Eight of these hinges carry the two parallel guides of a precision balance, 20,000 a year, and each must bend freely about one line without play, friction or creep. Each bridges two level seats whose edges lie 4 mm apart; measured from the middle of that gap, an M2.5 thread stands 5.5 mm out on either side, and a 7 mm square plate clamps each end right up to the seat's edge. In use it turns by only 0.035 degrees, but a 1 kg vessel set down on the pan's front edge pushes or pulls it lengthwise with 9.8 N x 53 mm / 43.5 mm / 2 = 6.0 N, no stop protects it from knocks in that direction, and a magnet works within 30 mm of some of them.

A bent strip has no play and no friction, which a bearing can't offer at this scale. Beryllium copper is a strong spring material with little creep, and the magnet doesn't attract it. At 20,000 a year a plain outline with two round holes suits stamping from strip.

The strip is 17 x 6 mm. Between the clamps it narrows to a neck 3 mm wide and 3 mm long, so most of the bending happens in the middle of the gap. The neck ends 0.5 mm short of each clamp, and 0.8 mm radii ease its corners.

The thickness is 0.2 mm because of lengthwise knocks. Taken as a pinned strut over the full 4 mm, the neck buckles at about 160 N; at 0.1 mm it would be an eighth of that. The 6.0 N load gives 6.0 / (3 x 0.2) = 10 MPa, and the working angle adds about 3 MPa.

The 2.7 mm holes clear the M2.5 screws.

The model, in build123d:

```python
"""Flexure."""

from build123d import *

UP = (0, 0, 1)
GUIDE_LEAF = 0.2
LEAF_W = 6
LEAF_PITCH = 11
LEAF_GAP = 4
CLAMP = (LEAF_PITCH - LEAF_GAP) / 2


def rounded(points):
    """A face from corners (x, y) or (x, y, radius)."""
    with BuildSketch() as sketch:
        with BuildLine():
            Polyline([p[:2] for p in points], close=True)
        make_face()
        for x, y, radius in (p for p in points if len(p) > 2):
            fillet(sketch.vertices().sort_by_distance((x, y, 0))[0], radius)
    return sketch.sketch


def both_sides(half):
    """The corners of an outline that is symmetric about x = 0, from its right half."""
    return [*half, *[(-x, *rest) for x, *rest in reversed(half)]]


def leaf_outline(pitch):
    """A strip along y with one neck between its clamped ends."""
    half, end = LEAF_W / 2, pitch / 2 + LEAF_W / 2
    neck = pitch / 2 - CLAMP - 0.5
    return both_sides([(half, -end, 1), (half, -neck, 0.4), (half / 2, -neck, 0.8), (half / 2, neck, 0.8), (half, neck, 0.4), (half, end, 1)])


t = GUIDE_LEAF
pitch = LEAF_PITCH

with BuildPart() as leaf:
    with BuildSketch():
        add(rounded(leaf_outline(pitch)))
        with GridLocations(0, pitch, 1, 2):
            Circle(1.35, mode=Mode.SUBTRACT)
    extrude(amount=t, dir=UP)

result = leaf.part
```
